The first reduction in a small robot's gearbox needs a gear that turns at about 1,700 rpm in grease, and that should run quietly next to people. It meshes at 15 mm centres with a 12-tooth motor pinion of module 0.5 and profile shift +0.3, 4 mm wide, which delivers up to 0.016 N m when the motor stalls. Measured along its pin from the case's floor, the next gear starts at 4.4 mm; this one is fixed on a knurled brass stub, 4.48 mm across and 3 mm long, that begins at 0.7 mm, and two are needed a year.

At 15 mm centres the partner of a 12-tooth pinion has 2 × 15 / 0.5 - 12 = 48 teeth, a 4:1 reduction. A profile shift of -0.3 balances the pinion's +0.3 and keeps the standard centre distance.

The load is light: 0.016 N m at a 3 mm radius is 5.3 N. On a 3 mm face that is about 9 MPa at the tooth root, with a form factor of 0.4. Acetal carries this easily and runs more quietly against a brass pinion than metal would.

The face is as wide as the stub is long, 3 mm, and leaves 0.7 mm to the next gear. The blank is turned and bored in one chucking, so that the bore is true to the rim, and then hobbed. The 4.4 mm bore is 0.08 mm under the knurl, which presses into it. A 0.3 mm chamfer on one side starts the stub straight.

The part in build123d (millimetres):

```python
"""First gear. z = 0 is its face toward the case's floor, 0.7 mm above that floor; the stub enters from the chamfered face, at z = 3."""

import math
from build123d import *

LOW = (Align.CENTER, Align.CENTER, Align.MIN)
HIGH = (Align.CENTER, Align.CENTER, Align.MAX)
LEAD_IN = 0.4  # default chamfer in mouth(); this gear's bore takes GEAR_LEAD_IN instead
MODULE, PRESSURE, SHIFT, BACKLASH = 0.5, 20, 0.3, 0.06
FIRST_TEETH = 48
GEAR_W = 3
STUB_D = 4.4
GEAR_LEAD_IN = 0.3


def polar(r, degrees, about=(0, 0)):
    return about[0] + r * math.cos(math.radians(degrees)), about[1] + r * math.sin(math.radians(degrees))


def level(z):
    return Plane.XY.offset(z)


def post(points, d, z0, z1, mode=Mode.ADD):
    """Round bosses, or with Mode.SUBTRACT holes, from z0 to z1."""
    with Locations(*[(x, y, z0) for x, y in points]):
        Cylinder(d / 2, z1 - z0, align=LOW, mode=mode)


def bore(points, d, z0, z1):
    post(points, d, z0, z1, Mode.SUBTRACT)


def mouth(points, d, z, way, size=LEAD_IN):
    """The lead-in of holes that open at height z toward +z (way 1) or -z (way -1)."""
    with Locations(*[Location((x, y, z), (90 - 90 * way, 0, 0)) for x, y in points]):
        Cone(d / 2 - 0.1, d / 2 + size, size + 0.1, align=HIGH, mode=Mode.SUBTRACT)


def tip_d(teeth, shift):
    return MODULE * (teeth + 2 + 2 * shift)


def gear_outline(teeth, shift, z=0):
    """Involute teeth, the first one on +x."""
    pitch, alpha = MODULE * teeth / 2, math.radians(PRESSURE)
    base, tip = pitch * math.cos(alpha), tip_d(teeth, shift) / 2
    root = tip - 2.25 * MODULE
    involute = lambda a: math.tan(a) - a
    thick = MODULE * (math.pi / 2 + 2 * shift * math.tan(alpha)) - BACKLASH
    half = lambda r: math.degrees(thick / (2 * pitch) + involute(alpha) - involute(math.acos(min(base / r, 1))))
    foot, step = max(base, root), 360 / teeth
    edges = []
    for k in range(teeth):
        up, down = ([polar(r, k * step + side * half(r)) for r in (foot, (foot + tip) / 2, tip)] for side in (-1, 1))
        edges += [Edge.make_three_point_arc(*up), Edge.make_line(up[2], down[2]), Edge.make_three_point_arc(*down[::-1])]
        gap = [polar(r, k * step + a) for r, a in ((foot, half(foot)), (root, half(foot)), (root, step - half(foot)), (foot, step - half(foot)))]
        edges += [Edge.make_line(a, b) for a, b in zip(gap, gap[1:]) if math.dist(a, b) > 1e-6]
    return level(z) * Face(Wire(edges))


teeth = FIRST_TEETH
width = GEAR_W
hole = STUB_D

with BuildPart() as gear:
    extrude(gear_outline(teeth, -SHIFT), width, dir=(0, 0, 1))
    bore([(0, 0)], hole, 0, width)
    mouth([(0, 0)], hole, width, 1, GEAR_LEAD_IN)

result = gear.part
```
